An angle sensor reads a ring magnet, 10 mm across, 5 mm bore and 6 mm high, on the axis of a hollow motor shaft. This part carries the magnet, and it also keeps the shaft in its bearings.

Measure from the magnet's lower face, z upward. The shaft ends at z 2.6. It has a 13.1 mm counterbore to z 4.3, then an M13 x 0.5 internal thread to z 8.3. A steel shim, 17 x 13.1 x 0.5, must be centred and clamped against the shaft's end; a spring pushes on it with 25 N. The housing's opening round all this is 19.4 mm. The circuit board lies 4 mm below z 0. Leave the shaft open through the middle. Up to 2,100 rpm, 5,000 a year.

The material must not draw off the magnet's field, so it is aluminium, turned from bar.

A 16 mm flange, 2.1 mm high, clamps the shim against the shaft's end. Tightened to 0.5 N m, the thread pulls with about 0.5 / (0.2 x 0.013) = 190 N, well over the spring's 25 N. So short a joint loses that pull if it settles at all, so medium-strength thread locker keeps the holder from unscrewing as the motor reverses. Above the flange a 13.06 mm pilot centres both the shim and the holder, since a thread alone would let the magnet sit off the axis. Then come a relief groove and 3 mm of M13 x 0.5.

The magnet's pocket is 10.1 mm wide, for adhesive, and 6 mm deep, so the magnet ends flush with the lower face. It stops on a 2 mm end wall with a 6.8 mm hole, wider than the magnet's own bore. The flange is plain and round, so a collet can grip it for tightening.

The model, in build123d:

```python
"""Magnet holder. Also retains the shaft in its bearings; a collet turns it by the flange. Origin: middle of the lower face."""

from build123d import *

HOUSING_H = 15.2
EDGE_BREAK = 0.2
LEAD_IN = 0.3
BOND = 0.04  # play of the pilot in the shaft's counterbore, on the diameter
LOWER_BEARING_Z = 16.3
WAVE_H = 1
WAVE_Z = LOWER_BEARING_Z - WAVE_H
SHIM_T = 0.5
SHIM_Z = WAVE_Z - SHIM_T
HOLDER_THREAD = 13
RELIEF_W = 1.1
SHAFT_PILOT_D = 13.1
HOLDER_D, HOLDER_STAND_OUT, HOLDER_BORE = 16, 2.5, 6.8
HOLDER_Z = HOUSING_H - HOLDER_STAND_OUT
HOLDER_FLANGE_H = SHIM_Z - HOLDER_Z
HOLDER_H, HOLDER_PILOT_H, HOLDER_RELIEF_D = 8, 3.9, 12.2
ENCODER_D = 10
ENCODER_H = 6
ENCODER_POCKET_D = ENCODER_D + 0.1


def chamfered(profile):
    """The corners (r, z) of a half section that is given as (diameter, z) or (diameter, z, chamfer)."""
    corners, points = [Vector(p[0] / 2, p[1]) for p in profile], []
    for k, (corner, given) in enumerate(zip(corners, profile)):
        beside = (corners[k - 1], corners[(k + 1) % len(corners)])
        points += [corner + (other - corner).normalized() * given[2] for other in beside] if len(given) > 2 else [corner]
    return [(p.X, p.Y) for p in points]


def half_section(profile):
    with BuildSketch(Plane.XZ) as section:
        with BuildLine():
            Polyline(*chamfered(profile), close=True)
        make_face()
    return section.sketch


pilot_d, thread_from = SHAFT_PILOT_D - BOND, HOLDER_PILOT_H + RELIEF_W
with BuildPart() as holder:
    revolve(half_section([
        (ENCODER_POCKET_D, 0, EDGE_BREAK), (HOLDER_D, 0, LEAD_IN), (HOLDER_D, HOLDER_FLANGE_H), (pilot_d, HOLDER_FLANGE_H),
        (pilot_d, HOLDER_PILOT_H), (HOLDER_RELIEF_D, HOLDER_PILOT_H), (HOLDER_RELIEF_D, thread_from), (HOLDER_THREAD, thread_from),
        (HOLDER_THREAD, HOLDER_H, LEAD_IN), (HOLDER_BORE, HOLDER_H, EDGE_BREAK), (HOLDER_BORE, ENCODER_H), (ENCODER_POCKET_D, ENCODER_H)]), Axis.Z)

result = holder.part
```
